- Job: stiffen the joint between a robot pedestal's upright and its floor plate. One piece stands at the middle of each of the upright's four faces.
- Upright: square steel tube, 300 mm outside, 6 mm wall, welded to the plate all round.
- Floor plate: 480 mm square, 15 mm thick, so 90 mm lies free outside each face of the tube.
- Anchors: on a 400 mm square, 50 mm out from the tube's faces.
- Load: a hard stop of the arm puts 3.2 kN m on the floor joint. The two anchors on one side then pull with 8 kN together. One piece should be able to carry that alone.
- Surroundings: indoor workshop, welding spatter; the pedestal is painted when complete.
- Number: 1,200 a year.

The anchors' pull bends the floor plate about the tube's face with 8 kN x 50 mm = 400 N m. A flat triangle on edge resists that with little steel, so I cut it from 10 mm S235 plate, which welds readily to both neighbours.

It is 150 mm high and 80 mm long, which leaves 10 mm of plate in front of its toe for the weld. Its edge on the tube is 135 mm long. The stress there is 400,000 / (10 x 135² / 6) = 13 MPa, so thickness is no concern.

The inner corner is cut off by 15 x 15 mm. Without that, the gusset would sit on the weld between tube and plate and touch neither. Both far ends are blunt, 15 mm wide, so the welds finish on solid metal and not on a feather edge. The outline is flat and the same for all four places.

CAD program (build123d, mm):

```python
"""Pedestal gusset. Its inner corner is cut off to clear the tube's weld.

Drawn lying on its side: x runs out from the tube's face, y up from the top of the floor plate, z through the thickness.
"""

from build123d import *

GUSSET_W, GUSSET_H, GUSSET_T, GUSSET_TIP = 80, 150, 10, 15
HERE = Location()


def up(z):
    return Pos(0, 0, z)


def outline(points):
    """A sketch through corners (x, y) or (x, y, fillet radius)."""
    with BuildSketch() as sketch:
        with BuildLine():
            Polyline(*[p[:2] for p in points], close=True)
        make_face()
        for p in points:
            if len(p) > 2:
                fillet(sketch.vertices().sort_by_distance((*p[:2], 0))[0], p[2])
    return sketch.sketch


def pad(sketch, z0, z1, at=HERE, mode=Mode.ADD, taper=0):
    """Extrudes a sketch from z0 to z1 above a seat."""
    for face in sketch.faces():
        face = face if face.normal_at().Z * (z1 - z0) > 0 else -face
        extrude(at * up(z0) * face, abs(z1 - z0), mode=mode, taper=taper)


w, h, tip = GUSSET_W, GUSSET_H, GUSSET_TIP
with BuildPart() as gusset:
    pad(outline([(tip, 0), (w, 0), (w, tip), (tip, h), (0, h), (0, tip)]), 0, GUSSET_T)

result = gusset.part
```
